A drone's power converter sits inside a closed hull and must lose its heat to the air below. Sizes are from the converter's centre and the hull floor's underside.

- Converter: base plate 37 x 58 mm, on a 0.2 mm thermal pad level with the floor's underside, fixed by four M3 screws at 26.2 x 47.2 mm. They reach 3.8 mm below the floor.
- Floor: 2.4 mm of ASA with an opening of 38 x 59 mm, which this part has to close against rain. Four M3 screws come down through it at 47.2 mm across and 44 mm lengthwise.
- Heat: 31 W without a break, in air of up to 40 °C. The base plate may reach 100 °C.
- A fan blows lengthwise under the floor, through a mouth 37.4 mm wide that stands 31.5 mm ahead of the centre and ends 25 mm below the floor.
- Room: 65.5 mm long, from that mouth to the hull's end, and 30 mm deep.
- 150 a year; every gram counts.

The air flows one way, so straight fins of constant section do the job. The block is sawn from a 6063-T6 extrusion, drilled, tapped and anodised. Milling such thin fins would cost far more.

The flat top, 53.6 x 63 mm, overlaps the floor's opening by 2 mm or more on every side. Bedded on the floor in sealant, it is the lid as well. The base is 4.5 mm thick, which gives the M3 screws their thread.

Eleven fins, 1.2 mm thick, reach to 25 mm below the floor, where the fan's mouth ends. Their pitch is 26.2 / 5 = 5.24 mm, so all eight threads come out between fins and none cuts into one.

The fan's mouth is narrower than the block and misses the outermost gap on each side. In the other eight gaps, fins and base offer about 0.022 m² to its air. At a cautious 25 W/(m²·K), 31 W warm the block by about 56 K, and the pad adds 1 K. That makes 97 °C at the base plate in air of 40 °C, only 3 K below the limit and still to be tested. The block itself, at 96 °C, bears on the floor, whose ASA softens near 100 °C and creeps under screws well before that. If the test finds the block above 80 °C, the floor must be made of a plastic that stands the heat, such as polycarbonate. The lower rear corner is bevelled by 9 mm.

CAD program (build123d, mm):

```python
"""Heat sink, as it hangs under the floor: z = 0 is the floor's underside, the converter's centre is at y = BRICK_Y, and the fan blows towards +y."""

from build123d import *

BRICK_Y = 107.5
BRICK_BOLTS = (26.2, 47.2)
SINK_FROM, SINK_TO, SINK_HEIGHT, SINK_BASE, SINK_CORNER, FIN, FINS = 76, 139, 25, 4.5, 9, 1.2, 11
FIN_PITCH = BRICK_BOLTS[0] / 5  # so that every thread lies between two fins
SINK_WIDTH = (FINS - 1) * FIN_PITCH + FIN
SINK_BOLTS = (9 * FIN_PITCH, 44)
UP = (0, 0, 1)
HANGING = (Align.CENTER, Align.CENTER, Align.MAX)


def facing(point, way=UP):
    """A place whose z axis points that way: the face that a screw's head bears on, or the mouth of a hole."""
    return Plane(origin=point, z_dir=way).location


def grid(pitch_x, pitch_y, centre=(0, 0)):
    return [(centre[0] + i * pitch_x / 2, centre[1] + j * pitch_y / 2) for i, j in ((1, 1), (-1, 1), (-1, -1), (1, -1))]


def bolts(place, spots, z=0, way=UP):
    return [place * facing((x, y, z), way) for x, y in spots]


def holes(places, diameter, depth):
    with Locations(*places):
        Cylinder(diameter / 2, depth, align=HANGING, mode=Mode.SUBTRACT)


def outline(corners):
    """A face through the corners (x, y) or (x, y, radius)."""
    with BuildSketch() as sketch:
        Polygon(*[corner[:2] for corner in corners], align=None)
        for x, y, *radius in corners:
            if radius:
                fillet(sketch.vertices().sort_by_distance((x, y, 0))[0], radius[0])
    return sketch.sketch


def prism(plane, face, depth, mode=Mode.ADD, both=False):
    extrude(plane * face, amount=depth, dir=plane.z_dir, both=both, mode=mode)


HERE = Location()
SINK_SPOTS, BRICK_SPOTS = grid(*SINK_BOLTS, (0, BRICK_Y)), grid(*BRICK_BOLTS, (0, BRICK_Y))


def sink_section():
    """The extrusion's corners (x, z), its base up."""
    corners = [(SINK_WIDTH / 2, 0), (-SINK_WIDTH / 2, 0)]
    for k in range(FINS):
        x = -SINK_WIDTH / 2 + k * FIN_PITCH
        corners += [(x, -SINK_BASE)] * (k > 0) + [(x, -SINK_HEIGHT), (x + FIN, -SINK_HEIGHT)] + [(x + FIN, -SINK_BASE)] * (k < FINS - 1)
    return corners


with BuildPart() as sink:
    prism(Plane.XZ.offset(-SINK_TO), outline(sink_section()), SINK_TO - SINK_FROM)
    split(bisect_by=Plane((0, SINK_TO - SINK_CORNER, -SINK_HEIGHT), z_dir=(0, 1, -1)), keep=Keep.BOTTOM)
    holes(bolts(HERE, SINK_SPOTS + BRICK_SPOTS), 3, SINK_BASE)

result = sink.part
```
